This is the upper lever of two-setting pliers: it grips sheet at the tip and 5 to 15 mm bar behind it, and shears soft wire against the lower lever, whose edge starts 11.7 mm ahead of the pivot line. Measured from the plane where the jaws meet, a bolt sits 4 mm to the jaw's side or 4.5 mm to the handle's side; its 7.1 mm shoulder has flats 5.3 mm apart that line up with the shift only at 80° open, and its head (0.2 mm root radius) stands 4.35 mm above the joint face, on which a lever of the same outline, turned over, swings. The tips meet 41 mm ahead, and a soft cover 11.5 mm across, centred on the joint plane, takes the handle from 37 to 125 mm behind, bowed out 21.7 mm at 87 mm; a hand squeezes 300 N at 81 mm, in damp and oil, and 50,000 are needed yearly.

The lever must lie flat on its partner yet meet it tip to tip, so it is 4.3 mm thick at the joint and 8.6 mm at the jaw, beyond a step 20 mm ahead. That shape suits a drop forging in 42CrMo4, milled, broached, then hardened.

The bolt's two seats become 7.2 mm lobes joined by a 5.5 mm waist. The flats pass with 0.2 mm to spare, while the round shoulder is 1.6 mm too wide. A 0.25 mm chamfer clears the radius under the head.

Twelve fine grooves hold sheet; a hollow with 1 mm teeth holds bar. The bevelled shear edge leans 10° to keep the wire in.

The neck lies 0.4 mm below the joint face so that it can't rub. It is 3.9 mm thick and about 9 mm wide at the cover, where 300 N × 43 mm gives 245 MPa on the plain rectangle and roughly 280 MPa with the draft and rounded edges taken off, well within hardened steel. The handle then thickens to an 8.5 × 8.2 mm rounded bar, centred in the cover.

The model, in CadQuery:

```python
"""Slotted half."""

from math import asin, copysign, cos, radians, sin, sqrt, tan
import cadquery as cq

far = 50  # cutting outlines reach past the piece
half_t = 4.3  # at the joint; the jaw is twice as thick
nose_y, nose_w, nose_r, nose_angle = 41, 1.9, 1.5, 35  # blunt end, and its rounded outer corner
step_y, step_r = 20, 2  # the jaw drops to the joint face
pad_y, pad_r, pad_h = -11, 40, 0.4  # arc behind which the neck lies lower than the joint face
neck_y = -38  # the flat neck turns into the handle
outline = [  # x, y and corner radius on the parting line: up the back, round the nose, down the front
    (8.4, -40, 0), (4.1, -31.4, 30), (-15.3, -2.8, 37), (-10.7, 28.5, 77), (3, 50.3, 2.7),
    (3, 10.9, 2), (13.5, 6.9, 8), (14.2, -21.6, 160), (17.1, -40, 0)]
parting_z, draft_angle = 2, 6
stock = 1  # on each face that is milled
face_edge_r, inner_edge_r = 2, 1.2  # edges of the outer face and of the joint side
slope_l, slope_r = 2, 2  # forged slopes on the joint side
bow_r, bow_x, bow_y = 130, 21.7, -87  # radius and outermost point of the centre line
handle_w, handle_h, handle_r = 8.5, 8.2, 2.5  # rounded bar in the grip
full_y, handle_end_y = -50, -117  # length over which the bar has its full section
fine_n, fine_pitch, fine_depth, fine_y = 12, 0.9, 0.35, 40.4
coarse_n, coarse_pitch, coarse_depth, coarse_y = 8, 1.85, 1, 29.4
pocket_r, pocket_y, pocket_depth = 20, 21.5, 2.7  # arc through the roots of the coarse teeth
land = 0.15  # flat on each crest and root
shear_x, notch_y, shear_y = 1.6, 11.7, 14.4  # shear in the throat, for soft wire up to 2 mm: its root, and where it ends
throat_y = 15.4  # the flank behind the last tooth crosses the centre line
shear_hook = 10  # the edge leans over the wire, so that closing doesn't push it out
shear_angle, shear_l = 84, 5  # its bevel
run_out = [(3, 10.6), (8, 9.7)]  # from the notch onto the forged shoulder
pivot_x, slip = 4, 8.5  # pivot beside the centre line; distance between the two settings
lobes = [-pivot_x, slip - pivot_x]  # narrow and wide setting
lobe_d, waist = 7.2, 5.5
lobe_chamfer = 0.25  # clears the radius under the bolt's head


def rounded(workplane, corners):
    """Closed outline through corners of x, y and radius; the first corner is sharp."""
    points = [cq.Vector(x, y) for x, y, r in corners]
    workplane = workplane.moveTo(points[0].x, points[0].y)
    for i in range(1, len(corners)):
        p, r = points[i], corners[i][2]
        if r:
            back = (points[i - 1] - p).normalized()
            ahead = (points[(i + 1) % len(points)] - p).normalized()
            reach = r / tan(back.getAngle(ahead) / 2)
            start, end = p + back * reach, p + ahead * reach
            workplane = workplane.lineTo(start.x, start.y).tangentArcPoint((end.x, end.y), relative=False)
        else:
            workplane = workplane.lineTo(p.x, p.y)
    return workplane.close()


def bow(y):
    """Section plane of the handle at y; its z points to the handle's end."""
    a = asin((y - bow_y) / bow_r)
    return cq.Plane((bow_x - bow_r * (1 - cos(a)), y, 0), (cos(a), sin(a), 0), (sin(a), -cos(a), 0))


def jaw_cut(edge_y):
    """All that the broach takes from the jaw: the nose's end, fine teeth, pocket teeth, throat, and a shear that ends at edge_y."""
    def flat(x, y):
        return [(x, y + land / 2), (x, y - land / 2)]

    def pocket(y):
        return pocket_r - pocket_depth - sqrt(pocket_r**2 - (y - pocket_y) ** 2)

    over = 4
    points = [(run_out[-1][0], nose_y + over), (-nose_w - over, nose_y + over),
              (-nose_w - over, nose_y - over * tan(radians(nose_angle))), (-nose_w, nose_y), (0, nose_y)]
    for y in (fine_y - i * fine_pitch for i in range(fine_n)):
        points += [(0, y + (fine_pitch - land) / 2), *flat(-fine_depth, y), (0, y - (fine_pitch - land) / 2)]
    points.append((0, coarse_y + coarse_depth / 2))
    for y in (coarse_y - i * coarse_pitch for i in range(coarse_n)):
        points += flat(pocket(y), y) + flat(pocket(y - coarse_pitch / 2) + coarse_depth, y - coarse_pitch / 2)
    shear_tip = (shear_x + (edge_y - notch_y) * tan(radians(shear_hook)), edge_y)
    throat = [(0, throat_y)] if edge_y > throat_y else []
    points = [*points[:-2], *throat, shear_tip, (shear_x, notch_y), *run_out]
    corners = [(x, y, nose_r if (x, y) == (-nose_w, nose_y) else 0) for x, y in points]
    return rounded(cq.Workplane(origin=(0, 0, -far)), corners).extrude(2 * far)


def make_relief():
    """The room that the forging leaves for the other half: a step behind the jaw, and a lower one behind the pad."""
    jaw, step_top, centre = -half_t - stock, step_y - stock, (0, pad_y + pad_r, 0)
    neck_r, foot_r = pad_r + pad_h, pad_r + pad_h - slope_l
    step = rounded(cq.Workplane("YZ", origin=(-far, 0, 0)), [
        (-far, -far, 0), (far, -far, 0), (far, jaw, 0), (step_top, jaw, slope_r),
        (step_top - slope_l, -stock, slope_r), (-far, -stock, 0)]).extrude(2 * far)
    neck = rounded(cq.Workplane("XZ", origin=centre), [
        (pad_r / 2, -far, 0), (2 * pad_r, -far, 0), (2 * pad_r, pad_h, 0), (neck_r, pad_h, slope_r),
        (foot_r, -stock, slope_r), (pad_r / 2, -stock, 0)]).revolve(180, (0, 0, 0), (0, -1, 0))
    return step.union(neck)


def make_bar():
    """The handle's rounded bar, drafted from its middle plane."""
    flank = handle_w / 2 - handle_h / 2 * tan(radians(draft_angle))
    section = bow(handle_end_y)
    bar = rounded(cq.Workplane(section), [
        (handle_w / 2, 0, 0), (flank, handle_h / 2, handle_r), (-flank, handle_h / 2, handle_r),
        (-handle_w / 2, 0, 0), (-flank, -handle_h / 2, handle_r), (flank, -handle_h / 2, handle_r),
    ]).revolve(45, (-bow_r, 0, 0), (-bow_r, 1, 0))
    end = rounded(cq.Workplane(section), [
        (0, -handle_h / 2, 0), (flank, -handle_h / 2, handle_r), (handle_w / 2, 0, 0),
        (flank, handle_h / 2, handle_r), (0, handle_h / 2, 0)]).revolve(180, (0, 0, 0), (0, -1, 0))
    front = cq.Workplane("XZ", origin=(0, full_y, 0)).rect(2 * far, 2 * far).extrude(-far)
    return bar.union(end).cut(front)


def plan(z):
    """The drafted outline at height z."""
    inset = abs(z - parting_z) * tan(radians(draft_angle))
    points = [cq.Vector(x, y) for x, y, r in outline]
    corners = []
    for i, (x, y, r) in enumerate(outline):
        before = (points[i] - points[i - 1]).normalized()
        after = (points[(i + 1) % len(points)] - points[i]).normalized()
        turn = before.cross(after).z
        p = points[i] + (before - after) * (inset / turn)
        corners.append((p.x, p.y, r + copysign(inset, turn) if r else 0))
    return rounded(cq.Workplane(origin=(0, 0, z)), corners).val()


def rim(body, way):
    """Edges round all faces that look up (1) or down (-1), except at the neck's end."""
    edges = [e for f in body.faces().vals() if way * f.normalAt().z > 0.3 for e in f.Edges()]
    return [e for e in edges if sum(e.isSame(other) for other in edges) == 1 and e.Center().y > neck_y + 0.1]


def make_forging():
    """The blank of both halves, with stock on its flat faces and on the jaw's face."""
    levels = [half_t + stock, parting_z, parting_z - 2 * half_t]
    forging = (
        cq.Workplane(obj=cq.Solid.makeLoft([plan(z) for z in levels], True))
        .cut(cq.Workplane("XZ", origin=(0, neck_y, 0)).rect(2 * far, 2 * far).extrude(far))
        .cut(make_relief())
    )
    for way, radius in ((1, face_edge_r), (-1, inner_edge_r)):
        forging = forging.newObject(rim(forging, way)).fillet(radius)
    bar = make_bar()
    ends = [forging.faces("<Y").val().outerWire(), bar.faces(">Y").val().outerWire()]
    return forging.union(cq.Workplane(obj=cq.Solid.makeLoft(ends, True))).union(bar)


def make_half(edge_y=shear_y):
    """The forging with its faces, nose, teeth and shear cut."""
    top = cq.Workplane(origin=(0, 0, half_t)).rect(6 * far, 6 * far).extrude(far)
    joint = rounded(cq.Workplane("YZ", origin=(-far, 0, 0)), [
        (neck_y, 0, 0), (step_y, 0, step_r), (step_y, -half_t, 0), (far, -half_t, 0),
        (far, -far, 0), (neck_y, -far, 0)]).extrude(2 * far)
    hook = radians(shear_hook)
    bevel = (
        cq.Workplane(cq.Plane((shear_x, notch_y, 0), (cos(hook), -sin(hook), 0), (-sin(hook), -cos(hook), 0)))
        .polyline([(0, 0), (1, 0), (1, half_t), (-half_t / tan(radians(shear_angle)), half_t)])
        .close()
        .extrude(-shear_l)
    )
    return make_forging().cut(top).cut(joint).cut(jaw_cut(edge_y)).cut(bevel)


def slot():
    """The figure eight: two lobes and the waist between them."""
    circles = (
        cq.Workplane(origin=(0, 0, -half_t))
        .pushPoints([(x, 0) for x in lobes])
        .circle(lobe_d / 2)
        .extrude(2 * half_t)
    )
    return (
        cq.Workplane(origin=(sum(lobes) / 2, 0, -half_t))
        .rect(slip, waist)
        .extrude(2 * half_t)
        .union(circles)
    )


half = (
    make_half()
    .copyWorkplane(cq.Workplane(origin=(0, 0, half_t)))
    .pushPoints([(x, 0) for x in lobes])
    .cskHole(waist, lobe_d + 2 * lobe_chamfer, 90, half_t)
    .cut(slot())
)

result = half
```
